Please design the piece that carries the coil round the end of a stator tooth. The same piece should serve both ends of 12 teeth: 4.8 million a year.

Heights start at the stack's end face; x runs outward from the motor's axis along the tooth. The tooth is 4.6 mm wide from x = 16.5 to 24.2, with insulating film on both sides. Its shoe is 6.6 mm wide and starts at the 15 mm bore radius. Two ridges, 1.6 × 0.8 and 0.25 high, stand on the face at x = 18 and 22.6.

The coil has 44 turns of 0.53 mm wire, laid at about 5 N between x = 16.7 and 23.7. Its ends go to two 1 mm pins at x = 25.2, 3.2 mm to each side. A circuit board rests 6.0 mm above the face.

Stay within radius 27, where the housing begins, and within 15° either side of the tooth. Coils reach 121 °C.

It is a saddle between two walls. The saddle is 4.6 mm wide, to fit between the films, and lifts the wire 2.1 mm off the steel. Its 0.6 mm top radii spare the enamel. The winding presses on it with 44 × 2 × 5 = 440 N, about 17 MPa on the footprint left between the ridges' recesses.

The inner wall follows the shoe and is 4.3 mm high, above the first coil step. The outer wall, 12.4 mm wide and 4.9 high, holds the two pins in 0.99 mm press holes 3 mm deep. A post in its middle rises to 6 mm and carries the board. The back ends at radius 26.7, 0.3 short of the housing.

PBT-GF30 V0 is stiff when hot and flame retardant. The piece is injection moulded with a flat underside as the parting face and 1° of draft outside. A slot cored from below, with 0.5° of draft, thins the outer wall, and two shallow 2 mm recesses clear the ridges.

CAD program (FreeCAD, mm):

```python
"""Tooth insulator."""

import math
import FreeCAD as App
import Part
from FreeCAD import Vector

MOULD_DRAFT = 1
TOOTH_W = 4.6
YOKE_X = 24.2
NECK_X = 16.5
SHOE_W = 6.6
DIMPLE_H = 0.25
DIMPLE_ROOM_D = 2
STATOR_DIMPLES = [(18, 0), (22.6, 0)]
SADDLE_H, SADDLE_R, INNER_WALL_H, OUTER_WALL_H, OUTER_WALL_W = 2.1, 0.6, 4.3, 4.9, 12.4
INSULATOR_IN, INSULATOR_OUT, POST_W, POST_H = 15.2, 26.7, 3.4, 6
PIN_D = 1
PIN_X = 25.2
PIN_Y = 3.2
PIN_DEPTH = 3
PIN_GRIP = 0.01
FLARE = (SHOE_W - TOOTH_W) / 2


def drafted_prism(points, height):
    """Stands on a convex, counterclockwise outline and narrows upwards by the mould's draft."""
    inset = height * math.tan(math.radians(MOULD_DRAFT))
    bottom = [Vector(x, y, 0) for x, y in points]
    normals = []
    for i, point in enumerate(bottom):
        along = (bottom[(i + 1) % len(bottom)] - point).normalize()
        normals.append(Vector(-along.y, along.x, 0))
    top = []
    for i, point in enumerate(bottom):
        before, after = normals[i - 1], normals[i]
        shift = (before + after) * (inset / (1 + before.dot(after)))
        top.append(point + shift + Vector(0, 0, height))
    wires = [Part.makePolygon(corners + corners[:1]) for corners in (bottom, top)]
    return Part.makeLoft(wires, True, True)


def slot_wire(x, z, half_length, radius):
    """A slot along y, with its end arcs centred half_length from the middle."""
    a = Vector(x + radius, -half_length, z)
    b = Vector(x + radius, half_length, z)
    c = Vector(x - radius, half_length, z)
    d = Vector(x - radius, -half_length, z)
    return Part.Wire([
        Part.LineSegment(a, b).toShape(),
        Part.Arc(b, Vector(x, half_length + radius, z), c).toShape(),
        Part.LineSegment(c, d).toShape(),
        Part.Arc(d, Vector(x, -half_length - radius, z), a).toShape(),
    ])


def make_tooth_insulator():
    """Sits on the tooth's end between the liners, over the last sheet's dimples: a saddle for the coil, a wall at each side of it, two pin holes and a post for the board."""
    draft = math.tan(math.radians(MOULD_DRAFT))

    x = NECK_X - 0.7
    low, high = TOOTH_W / 2, TOOTH_W / 2 - SADDLE_H * draft
    profile = Part.makePolygon([
        Vector(x, -low, 0),
        Vector(x, low, 0),
        Vector(x, high, SADDLE_H),
        Vector(x, -high, SADDLE_H),
        Vector(x, -low, 0),
    ])
    saddle = Part.Face(profile).extrude(Vector(YOKE_X - NECK_X + 1.2, 0, 0))
    top_edges = [e for e in saddle.Edges if e.CenterOfMass.z > SADDLE_H - 0.01 and e.Length > TOOTH_W]
    saddle = saddle.makeFillet(SADDLE_R, top_edges)

    inner_wall = drafted_prism([
        (INSULATOR_IN, -SHOE_W / 2),
        (NECK_X - FLARE, -SHOE_W / 2),
        (NECK_X, -TOOTH_W / 2),
        (NECK_X, TOOTH_W / 2),
        (NECK_X - FLARE, SHOE_W / 2),
        (INSULATOR_IN, SHOE_W / 2),
    ], INNER_WALL_H)

    wall, post = [
        drafted_prism([
            (YOKE_X, -width / 2),
            (YOKE_X + TOOTH_W, -width / 2),
            (YOKE_X + TOOTH_W, width / 2),
            (YOKE_X, width / 2),
        ], height)
        for width, height in ((OUTER_WALL_W, OUTER_WALL_H), (POST_W, POST_H))
    ]
    # the wall and the post share one round back; the cone's seam is turned away from it
    back = Part.makeCone(INSULATOR_OUT, INSULATOR_OUT - POST_H * draft, POST_H)
    back = back.rotated(Vector(0, 0, 0), Vector(0, 0, 1), 180)
    outer_wall = wall.fuse(post).removeSplitter().common(back)

    insulator = saddle.multiFuse([inner_wall, outer_wall]).removeSplitter()

    cuts = [
        Part.makeCylinder((PIN_D - PIN_GRIP) / 2, PIN_DEPTH, Vector(PIN_X, y, OUTER_WALL_H - PIN_DEPTH))
        for y in (PIN_Y, -PIN_Y)
    ]
    # cored from below
    core_x = (YOKE_X + INSULATOR_OUT) / 2
    core_inset = PIN_DEPTH * math.tan(math.radians(MOULD_DRAFT / 2))
    cuts.append(Part.makeLoft([
        slot_wire(core_x, 0, (POST_W - 1) / 2, 0.5),
        slot_wire(core_x, PIN_DEPTH, (POST_W - 1) / 2, 0.5 - core_inset),
    ], True, True))
    for x, y in STATOR_DIMPLES:
        cuts.append(Part.makeCylinder(DIMPLE_ROOM_D / 2, 2 * DIMPLE_H, Vector(x, y, 0)))
    return insulator.cut(cuts)


result = make_tooth_insulator()
Part.show(result)
```
